- Service cover under a benchtop machine. With it off, a technician changes the drive belt and the vacuum seal from below.
- Positions in plan from the spindle axis, x to the operator's right, y to the rear.
- Opening to close, in the housing floor: a 66 mm circle on the axis, merged with a 72 x 102 mm rectangle centred at (-14, 33).
- Four M4 threads in the aluminium base plate above the floor, at x -57 and 37, y -16 and 66. The floor has clearance holes there.
- The floor's underside is 15 mm above the bench. Feet and other screw heads leave x ±100, y -150 to 110 free.
- There are 220 V parts inside: the hatch must need a tool to open, and must be earthed through the base plate.
- It carries no load. Room air, with occasional solvent on the bench.
- Needed: 300 a year.

This cover only has to close a hole, stay earthed and come off with one key. A flat plate does that, laser-cut from 1.21 mm galvanised steel DX51D. The zinc protects it without paint, so its four screws connect it to the base plate as they are tightened. Tumbling takes the burrs off an edge that a technician handles.

At 106 x 130 mm, centred at (-10, 25), it overlaps the opening by at least 6 mm on every side. A plain rectangle covers the irregular opening, so the plate does not have to follow its outline.

The four 4.5 mm holes sit under the M4 threads. Between them and the opening there remain nearly 5 mm of floor, so each screw clamps the hatch on solid sheet. The corners have a 6 mm radius.

Hatch and screw heads together reach about 3.4 mm below the floor, which leaves more than 11 mm to the bench.

The model, in build123d:

```python
"""Floor hatch."""

from build123d import *

def on_corners(width, depth, x=0, y=0):
    return [(x + i * width / 2, y + j * depth / 2) for j in (-1, 1) for i in (-1, 1)]


CLEAR = {2: 2.4, 3: 3.4, 4: 4.5, 5: 5.5}
HATCH_W, HATCH_L, HATCH_R, HATCH_T, HATCH_MIDDLE = 106, 130, 6, 1.21, (-10, 25)
HATCH_SCREWS = on_corners(HATCH_W - 2 * HATCH_R, 82, *HATCH_MIDDLE)

# Belt and rotary seal are changed through it
with BuildPart() as hatch:
    with BuildSketch():
        with Locations(HATCH_MIDDLE):
            RectangleRounded(HATCH_W, HATCH_L, HATCH_R)
        with Locations(*HATCH_SCREWS):
            Circle(CLEAR[4] / 2, mode=Mode.SUBTRACT)
    extrude(amount=HATCH_T)

result = hatch.part
```
